A servo motor's power socket stands on this block, which leads its wires into the housing and must keep out coolant. The housing offers a flat strip 41 mm wide, slightly uneven, with four M3 threads in a 31 mm square; from the middle of that square, a 22 mm lead hole lies 4 mm to the rear and an earth screw, 6 mm high with its terminal, 12 mm to the front and 6 mm to the side. The socket has a 39 mm square flange, bare underneath, with holes on the same 31 mm square, a 24 mm back that reaches 11 mm down with its solder cups, and a 1 mm rubber gasket under its flange with 5.6 mm holes round the screws; with its dust cap it rises 22.5 mm from the flange's underside, and it may stand up to 49 mm above the strip, socket and block must both be earthed through metal, the 2.2 mm leads bend to 7 mm radius, and 20,000 blocks are made a year.

A hollow box with draft is a simple die casting, so the block is A380, faced at both ends and painted except on its contact faces.

It is 25.5 mm high. Below the solder cups that leaves 15.3 mm, enough for the earth screw and for the leads to bend. The dust cap's top comes to 48.8 mm above the strip, just within the 49 mm allowed. The walls start at 3.5 mm, and four posts in the corners guide the long M3 screws that clamp socket and block together. Draft narrows the outside from 41.5 mm at the top to 40.6 mm at the foot, which fits the strip.

The foot has a recess 38 mm square and 1.5 mm deep for a 2 mm gasket, thick enough to take up the unevenness. The bare rim round it, about 1.3 mm wide, stands on the strip, which must be bare metal there, and earths the block.

On top, four bare pads of 5.4 mm diameter, 0.8 mm high, reach through the socket's gasket. They stop its squeeze at 20% and earth the socket.

The part in CadQuery (millimetres):

```python
"""Socket block."""

import math
import cadquery as cq

STOCK = 0.6  # on faces that are machined
GASKET_SET = 0.8
M3_HOLE = 3.4
BLOCK_W = 41.5
BLOCK_H = 25.5
BLOCK_R = 2.5
BLOCK_WALL = 3.5
BLOCK_POST_R = 3.8
STOP_D = 5.4
FOOT_RECESS, FOOT_RECESS_R = 38, 3  # holds the gasket; the rim round it stands on bare metal and earths the block
FOOT_GASKET_SET = 1.5
SOCKET_PITCH = 31


def turned(point, degrees):
    """A point (x, y, ...) turned about the origin."""
    c, s = math.cos(math.radians(degrees)), math.sin(math.radians(degrees))
    return (point[0] * c - point[1] * s, point[0] * s + point[1] * c, *point[2:])


def square(pitch):
    return [(x * pitch / 2, y * pitch / 2) for x, y in ((1, 1), (-1, 1), (-1, -1), (1, -1))]


def corner_arcs(corners):
    """For each corner (x, y, radius) of a closed outline: the start, middle and end of its rounding."""
    for before, corner, after in zip(corners[-1:] + corners[:-1], corners, corners[1:] + corners[:1]):
        tip = cq.Vector(*corner[:2])
        a, b = (cq.Vector(*before[:2]) - tip).normalized(), (cq.Vector(*after[:2]) - tip).normalized()
        half, radius = math.acos(a.dot(b)) / 2, corner[2]
        points = (
            tip + a * (radius / math.tan(half)),
            tip + (a + b).normalized() * (radius * (1 / math.sin(half) - 1)),
            tip + b * (radius / math.tan(half)),
        )
        yield [(p.x, p.y) for p in points]


def outline(corners, z):
    """A wire at height z through corners (x, y, radius)."""
    arcs = list(corner_arcs(corners))
    path = cq.Workplane("XY", origin=(0, 0, z)).moveTo(*arcs[-1][-1])
    for start, middle, end in arcs:
        path = path.lineTo(*start).threePointArc(middle, end)
    return path.wire().val()


def block_outside(inset):
    return [(x, y, BLOCK_R - inset) for x, y in square(BLOCK_W - 2 * inset)]


def block_room(width, inset):
    """The way through the socket block, between its four screw posts, drawn in by inset."""
    half, post = width / 2 - inset, SOCKET_PITCH / 2 - BLOCK_POST_R - inset
    corners = (
        (half, post, 1.8 - inset),
        (post, post, BLOCK_POST_R - 0.5 + inset),
        (post, half, 1.8 - inset),
    )
    return [turned(p, 90 * k) for k in range(4) for p in corners]


def socket_block_casting():
    parting, height = BLOCK_H + GASKET_SET + STOCK, BLOCK_H + GASKET_SET + 2 * STOCK
    room_w = BLOCK_W - 2 * BLOCK_WALL
    outside_draft, room_draft = (height * math.tan(math.radians(a)) for a in (1, 2))
    outside = cq.Solid.makeLoft(
        [outline(block_outside(0), parting), outline(block_outside(outside_draft), parting - height)], True
    )
    room = cq.Solid.makeLoft(
        [outline(block_room(room_w, 0), parting), outline(block_room(room_w, room_draft), parting - height)], True
    )
    return cq.Workplane(obj=outside).cut(cq.Workplane(obj=room))


foot_recess = (
    cq.Workplane("XY")
    .box(FOOT_RECESS, FOOT_RECESS, FOOT_GASKET_SET, centered=(True, True, False))
    .edges("|Z")
    .fillet(FOOT_RECESS_R)
)
stops = (
    cq.Workplane("XY", origin=(0, 0, BLOCK_H))
    .pushPoints(square(SOCKET_PITCH))
    .circle(STOP_D / 2)
    .extrude(GASKET_SET)
)
holes = (
    cq.Workplane("XY")
    .pushPoints(square(SOCKET_PITCH))
    .circle(M3_HOLE / 2)
    .extrude(BLOCK_H + GASKET_SET)
)

result = (
    socket_block_casting()
    .intersect(cq.Workplane("XY").box(2 * BLOCK_W, 2 * BLOCK_W, BLOCK_H, centered=(True, True, False)))
    .cut(foot_recess)
    .union(stops)
    .cut(holes)
)
```
